Four of these per folding quadcopter, 400,000 a year, each carry a motor in flight and close a slot in the egg-shaped body when folded through 90°. Measured from the hinge pin with the arm level, the outer skin follows an ellipsoid of half-axes 32 mm lengthwise and 25 mm, centred 21.5 mm out and 15.5 mm down. The pin is 1.2 mm, and the slot narrows from 10.2 to 9.7 mm. A motor of 7 × 14 mm, shaft down, sits 27 mm out with its front face 6.9 mm below the pin; it pulls up with 0.15 N, and its two 0.7 mm leads already have a plug on. A spring 2.7 mm across and 5.5 mm long surrounds the pin and gives up to 10 N·mm. Stop faces stand 0.5 mm inward of the pin, 4 to 5 mm below it. When folded, a catch 3.2 mm wide grips 46.8 mm out and 4.6 mm down, and two ramps beside it, 37° off the motor's axis, stop the arm's end 47 mm out and 2 mm down.

The arm has to be a piece of skin and a beam at once. A 1 mm shell with side rims 2.6 mm deep does both, with ribs underneath. It is 9.3 mm wide, which leaves 0.2 mm a side where the slot is tightest. Injection-moulded ABS is drawn along the motor's axis, and slides form the sides and the pin's bores.

The motor's socket is 8.95 mm outside. Four ribs grip the can with 0.16 mm interference, and thrust pushes it further home. A slit about 1 mm wide lets the wall spring and lets the leads slip in sideways, so their plug can stay on. A window above the can admits a pin to push it out again.

Two cheeks, 6 mm apart, hold the pin with the spring between them. Tails below them meet the stop faces. At the tip, a hook's lip lies under a notch 4.5 mm wide, which clears the catch.

The model, in FreeCAD:

```python
"""Arm, drawn level with x outward and the skin up. The middle of the hinge pin lies at x = 15.5, y = 0, z = 53.5."""

import math
import FreeCAD as App
import Part
from FreeCAD import Vector

DRAFT = 0.55
SLOPE = math.tan(math.radians(DRAFT))
SHUT_OFF = 3  # the lean of a window's edge, where one half of the mould shuts on the other
SHUT_SLOPE = math.tan(math.radians(SHUT_OFF))
EGG_R, EGG_H = 25, 64
EQUATOR = EGG_H / 2
WALL, PLATE = 0.9, 1
DECK_X = 10
HINGE_X, HINGE_Z, SWING = 15.5, 53.5, 90
PIN_D, PIN_L, PIN_PLAY = 1.2, 14, 0.15  # ISO 2338 dowel
STOP_X = 15
STOP_Z = 49.5
TAIL_END, TAIL_W = 48.5, 1.1  # the tails' lower end and thickness; they lie just inward of the stop faces
ARM_HALF, RIM, RIM_DEPTH = 4.65, 1.05, 2.6
KNUCKLE = (2.85, 2.15)
EYE_HALF, EYE_R, CHEEK_R, CHEEK_DROP, CHEEK_RISE = 3, 1.55, 2.15, 0.7, 60
CHANNEL, ARM_RIB, BRACE_DEPTH = 1.7, 1.1, 2  # ribs as thick as the skin, so that they fill
ROOT_RIB_X, TIE_X, BRACE_X = 20.3, 28.6, 56.5
TIP_X, TIP_Z, TIP_LEAN, TIP_CORNER, TIP_FLAT = 62.8, 51.8, 37, 1.4, 49.9
HOOK_HALF, HOOK_BACK, HOOK_FACE, HOOK_LIP, HOOK_Z, LIP_Z = 2.3, 60.7, 62, 62.8, 47.6, 48.75
ROTOR_X, SOCKET_D, SOCKET_Z = 42.5, 8.95, 52.3
SOCKET_PLAY, SOCKET_GRIP, CRUSH_R = 0.02, 0.16, 0.4  # only four round ribs grip the can; the slit wall gives way by bending, to 0.4% strain
WIRE_WINDOW_X, WIRE_WINDOW_L, WIRE_WINDOW_Z = 39, 3, 59.5
SLIT, SLIT_LIP = 1, 0.85  # the slit lets the socket spring, and the leads in with their plug on
LEAD_NIP = 1.3
COIL_WIRE = 0.4
COIL_R = 1.15
MOTOR_D = 7
MOTOR_L = 14
MOTOR_Z = 46.6
HINGE = Vector(HINGE_X, 0, HINGE_Z)
ARM_AXIS_Z, ARM_MID_X = HINGE_Z - HINGE_X, HINGE_X + HINGE_Z - EQUATOR  # where the egg's centre lies for an open arm
SIDES = (1, -1)
X, Y, Z = Vector(1, 0, 0), Vector(0, 1, 0), Vector(0, 0, 1)


def arm_z(x, inset):
    """Height of the open arm's skin, or of a surface that far under it."""
    return ARM_AXIS_Z + (EGG_R - inset) * math.sqrt(1 - ((x - ARM_MID_X) / (EQUATOR - inset)) ** 2)


def outline(*corners):
    """A face in the XZ plane."""
    points = [Vector(x, 0, z) for x, z in corners]
    return Part.Face(Part.makePolygon(points + points[:1]))


def across(face, half):
    """A face in the XZ plane, extruded that far to both sides."""
    return face.translated(Vector(0, -half, 0)).extrude(Vector(0, 2 * half, 0))


def rounded(x, length, width, radius, z):
    """The wire of a rectangle with round corners, its middle at x."""
    a, b = length / 2 - radius, width / 2 - radius
    centres = ((x + a, b), (x - a, b), (x - a, -b), (x + a, -b))
    arcs = [Part.makeCircle(radius, Vector(cx, cy, z), Z, 90 * i, 90 * i + 90) for i, (cx, cy) in enumerate(centres)]
    edges = []
    for i, arc in enumerate(arcs):
        following = arcs[(i + 1) % 4]
        edges += [arc, Part.makeLine(arc.valueAt(arc.LastParameter), following.valueAt(following.FirstParameter))]
    return Part.Wire(edges)


def pad(x0, x1, y0, y1, z0, z1, slopes=(SLOPE, SLOPE)):
    """A block that has these sizes at z0 and narrows toward z1, by the draft or by other slopes in x and y."""
    x, y = (x0 + x1) / 2, (y0 + y1) / 2
    ends = []
    for z in (z0, z1):
        a = abs(x1 - x0) / 2 - slopes[0] * abs(z - z0)
        b = abs(y1 - y0) / 2 - slopes[1] * abs(z - z0)
        points = [Vector(x - a, y - b, z), Vector(x + a, y - b, z), Vector(x + a, y + b, z), Vector(x - a, y + b, z)]
        ends.append(Part.makePolygon(points + points[:1]))
    return Part.makeLoft(ends, True, True)


def boss(x, y, d, tip, root):
    """A drafted round that is d across at its tip."""
    height = abs(root - tip)
    return Part.makeCone(d / 2, d / 2 + SLOPE * height, height, Vector(x, y, tip), Vector(0, 0, root - tip))


def egg(inset, z0, z1):
    """The egg, or a body that far inside its skin, between two heights."""
    r, h = EGG_R - inset, EQUATOR - inset
    ellipse = Part.Ellipse(Vector(0, 0, EQUATOR + h), Vector(-r, 0, EQUATOR), Vector(0, 0, EQUATOR))
    skin = ellipse.toShape(math.acos((z1 - EQUATOR) / h), math.acos((z0 - EQUATOR) / h))
    top, bottom = skin.valueAt(skin.FirstParameter), skin.valueAt(skin.LastParameter)
    rest = Part.makePolygon([bottom, Vector(0, 0, z0), Vector(0, 0, z1), top])
    return Part.Face(Part.Wire([skin] + rest.Edges)).revolve(Vector(0, 0, 0), Z, 360)


def open_egg(inset=0.0):
    """The same body, swung out with an arm."""
    return egg(inset, 4, EGG_H - 4).rotated(HINGE, Y, -SWING)


def barrel(radii, half):
    """A barrel about the hinge."""
    low, high = HINGE + Vector(radii[1], -half, 0), HINGE + Vector(radii[1], half, 0)
    bulge = Part.Arc(low, HINGE + Vector(radii[0], 0, 0), high).toShape()
    rest = Part.makePolygon([high, HINGE + Vector(0, half, 0), HINGE + Vector(0, -half, 0), low])
    return Part.Face(Part.Wire([bulge] + rest.Edges)).revolve(HINGE, Y, 360)


def tip_waste():
    """What lies beyond the arm's square end and its round corners."""
    waste = Part.makeBox(12, 4 * ARM_HALF, 12, Vector(-TIP_CORNER - 0.5, -2 * ARM_HALF, -6))
    end = Part.Face(rounded(-5, 10, 2 * ARM_HALF + 0.1, TIP_CORNER, -7)).extrude(Vector(0, 0, 14))
    return waste.cut(end).rotated(Vector(0, 0, 0), Y, TIP_LEAN).translated(Vector(TIP_X, 0, TIP_Z))


def hook_notch():
    """The notch over the hook's lip. Its sides lean for the mould's shut-off"""
    half = HOOK_HALF - 0.03
    return pad(HOOK_FACE, HOOK_FACE + 8, -half, half, LIP_Z, LIP_Z + 8, (-SLOPE, -SHUT_SLOPE))


def wire_window():
    """The opening above the motor: it lets the leads out of the socket, and a pin push the motor out."""
    height, width, corner = 5, CHANNEL - 0.1, 0.4
    grow = SLOPE * height
    return Part.makeLoft([
        rounded(WIRE_WINDOW_X, WIRE_WINDOW_L, width, corner, WIRE_WINDOW_Z),
        rounded(WIRE_WINDOW_X, WIRE_WINDOW_L + 2 * grow, width + 2 * grow, corner + grow, WIRE_WINDOW_Z + height),
    ], True, True)


def motor_bore():
    """Drafted between four straight ribs, and slit from its mouth up to the window."""
    room = boss(ROTOR_X, 0, MOTOR_D + SOCKET_PLAY, MOTOR_Z + MOTOR_L, MOTOR_Z)
    crush = Part.makeCylinder(CRUSH_R, MOTOR_L, Vector(ROTOR_X + (MOTOR_D - SOCKET_GRIP) / 2 + CRUSH_R, 0, MOTOR_Z))
    room = room.cut([crush.rotated(Vector(ROTOR_X, 0, 0), Z, angle) for angle in (45, 135, 225, 315)])
    return room.fuse(pad(ROTOR_X - SOCKET_D / 2 - 0.8, ROTOR_X, -SLIT / 2 - 0.08, SLIT / 2 + 0.08, SOCKET_Z - 0.5, WIRE_WINDOW_Z))


def arm_rib(a, b):
    """A rib under the arm between two points of its plan."""
    length, angle = math.dist(a, b), math.degrees(math.atan2(b[1] - a[1], b[0] - a[0]))
    rib = pad(0, length, -ARM_RIB / 2 - 0.04, ARM_RIB / 2 + 0.04, EGG_H - 1, HOOK_Z + 3)
    return rib.rotated(Vector(0, 0, 0), Z, angle).translated(Vector(a[0], a[1], 0))


rim_y, rib_y, socket_x = ARM_HALF - RIM / 2, (CHANNEL + ARM_RIB) / 2, ROTOR_X - SOCKET_D / 2
rise, heel = math.radians(CHEEK_RISE), (ROOT_RIB_X + 2.5, arm_z(ROOT_RIB_X + 2.5, RIM_DEPTH) + 0.1)
nose, foot = (HINGE_X - CHEEK_R, HINGE_Z - CHEEK_DROP), (HINGE_X + CHEEK_R * math.sin(rise), HINGE_Z - CHEEK_DROP - CHEEK_R * math.cos(rise))

parts = []
for side in SIDES:
    parts.append(arm_rib((ROOT_RIB_X, side * rib_y), (socket_x + 0.8, side * rib_y)))
    parts.append(arm_rib((ROOT_RIB_X, side * (CHANNEL / 2 + 0.15)), (ROOT_RIB_X, side * rim_y)))
parts.append(arm_rib((BRACE_X - 0.2, 0), (HOOK_BACK + 0.5, 0)))
parts += [pad(TIE_X + 1.2, TIE_X + 2.6, side * (LEAD_NIP / 2 - 0.03), side * rib_y, EGG_H - 1, HOOK_Z + 3) for side in SIDES]
ribs = parts[0].multiFuse(parts[1:]).cut(open_egg(RIM_DEPTH - 0.1))

parts = []
for side in SIDES:
    parts.append(arm_rib((ROOT_RIB_X + 1, side * (rim_y - 0.15)), (TIE_X, side * rib_y)))
    parts.append(arm_rib((TIE_X + 1, side * rib_y), (socket_x - 1, side * (rim_y - 0.15))))
    parts.append(arm_rib((ROTOR_X + 3.4, side * 2.4), (BRACE_X, -side * (rim_y - 0.15))))
braces = parts[0].multiFuse(parts[1:]).cut(open_egg(BRACE_DEPTH))

tie = arm_rib((TIE_X, -rib_y), (TIE_X, rib_y)).cut(open_egg(WALL + 0.5))

parts = [braces, tie, boss(ROTOR_X, 0, SOCKET_D, SOCKET_Z, EGG_H)]
parts.append(pad(socket_x - 0.45, socket_x + 0.7, -SLIT / 2 - SLIT_LIP - 0.1, SLIT / 2 + SLIT_LIP + 0.1, EGG_H - 1, SOCKET_Z))
parts += [pad(HINGE_X - EYE_R, HINGE_X + EYE_R, side * EYE_HALF, side * rim_y, HINGE_Z + 4, HINGE_Z - EYE_R) for side in SIDES]
inside = ribs.multiFuse(parts).common(open_egg(WALL / 2))

section = outline(nose, (STOP_X - TAIL_W, TAIL_END), (STOP_X, TAIL_END), (STOP_X, STOP_Z + 0.2), (HINGE_X + 0.6, STOP_Z + 1.5), (HINGE_X + 1.4, HINGE_Z + 4), (nose[0] + 0.8, HINGE_Z + 4))
tails = across(section, ARM_HALF)
tails = tails.common(open_egg(WALL / 2).fuse(Part.makeBox(8, 4 * ARM_HALF, 8, Vector(HINGE_X - 4, -2 * ARM_HALF, nose[1] - 8))))
tail_gap = EYE_HALF + SLOPE * (HINGE_Z + 5 - TAIL_END)
tails = tails.cut(pad(DECK_X, ROOT_RIB_X, -tail_gap, tail_gap, TAIL_END - 1, HINGE_Z + 4))

section = outline((HINGE_X, HINGE_Z), (HINGE_X - 8, HINGE_Z + 9), (0, HINGE_Z + 9), (0, 0), (nose[0] - 0.1, 0), (nose[0] - 0.1, HINGE_Z - 0.3))
root_waste = across(section, 2 * ARM_HALF).cut(barrel(KNUCKLE, ARM_HALF + 0.2))

# the cheeks run from the rims round the pin
low = (math.pi / 2 - rise) / 2
belly = (HINGE_X - CHEEK_R * math.sin(low), HINGE_Z - CHEEK_DROP - CHEEK_R * math.cos(low))
chord = math.atan2(heel[1] - foot[1], heel[0] - foot[0])
bow = (rise - chord) / 2  # the second arc leaves the first one tangentially
reach = math.dist(foot, heel) / 2 / math.cos(bow)
crest = (foot[0] + reach * math.cos(chord + bow), foot[1] + reach * math.sin(chord + bow))
round_pin = Part.Arc(*[Vector(x, 0, z) for x, z in (nose, belly, foot)]).toShape()
to_rim = Part.Arc(*[Vector(x, 0, z) for x, z in (foot, crest, heel)]).toShape()
rest = Part.makePolygon([Vector(x, 0, z) for x, z in (heel, (heel[0], EGG_H), (nose[0], EGG_H), nose)])
cheeks = across(Part.Face(Part.Wire([round_pin, to_rim] + rest.Edges)), 2 * ARM_HALF)
under = open_egg(RIM_DEPTH).fuse(Part.makeBox(4, 4 * ARM_HALF, 6, Vector(HINGE_X - 4, -2 * ARM_HALF, HINGE_Z - 6)))
under = under.cut(cheeks)

pocket = pad(5, HOOK_BACK + 0.08, -ARM_HALF + RIM - 0.1, ARM_HALF - RIM + 0.1, HOOK_Z - 3, EGG_H).common(open_egg(PLATE))

section = outline((HOOK_BACK, HOOK_Z + 0.4), (HOOK_BACK + 0.4, HOOK_Z), (HOOK_FACE - 0.1, HOOK_Z), (HOOK_LIP, LIP_Z - 0.3), (HOOK_LIP, LIP_Z + 4), (HOOK_BACK - 0.05, LIP_Z + 4))
hook = across(section, HOOK_HALF).common(pad(ROTOR_X, 2 * ROTOR_X, -HOOK_HALF, HOOK_HALF, LIP_Z + 5, HOOK_Z - 1))

arm = open_egg().common(Part.makeBox(EGG_H, 2 * ARM_HALF, EGG_R, Vector(EGG_R + 15 - EGG_H / 2, -ARM_HALF, TIP_FLAT)))
arm = arm.cut(under)
arm = arm.cut(pocket)
arm = arm.cut([root_waste, tip_waste()])
arm = arm.fuse(inside)
arm = arm.multiFuse([hook, tails]).removeSplitter()
arm = arm.cut([hook_notch(), wire_window(), motor_bore()])
arm = arm.cut(Part.makeCylinder(MOTOR_D / 2 - 0.8, MOTOR_L + 0.7, Vector(ROTOR_X, 0, MOTOR_Z)))
arm = arm.cut(Part.makeCone(MOTOR_D / 2 + 0.25, MOTOR_D / 2 - 0.15, 0.4, Vector(ROTOR_X, 0, SOCKET_Z)))
arm = arm.cut(Part.makeCylinder((PIN_D + PIN_PLAY) / 2, PIN_L, HINGE - Vector(0, PIN_L / 2, 0), Y))
coil_half = EYE_HALF - 0.05
arm = arm.cut(Part.makeCylinder(COIL_R + COIL_WIRE / 2 + 0.05, 2 * coil_half, HINGE - Vector(0, coil_half, 0), Y))  # room for the spring

result = arm
Part.show(result)
```
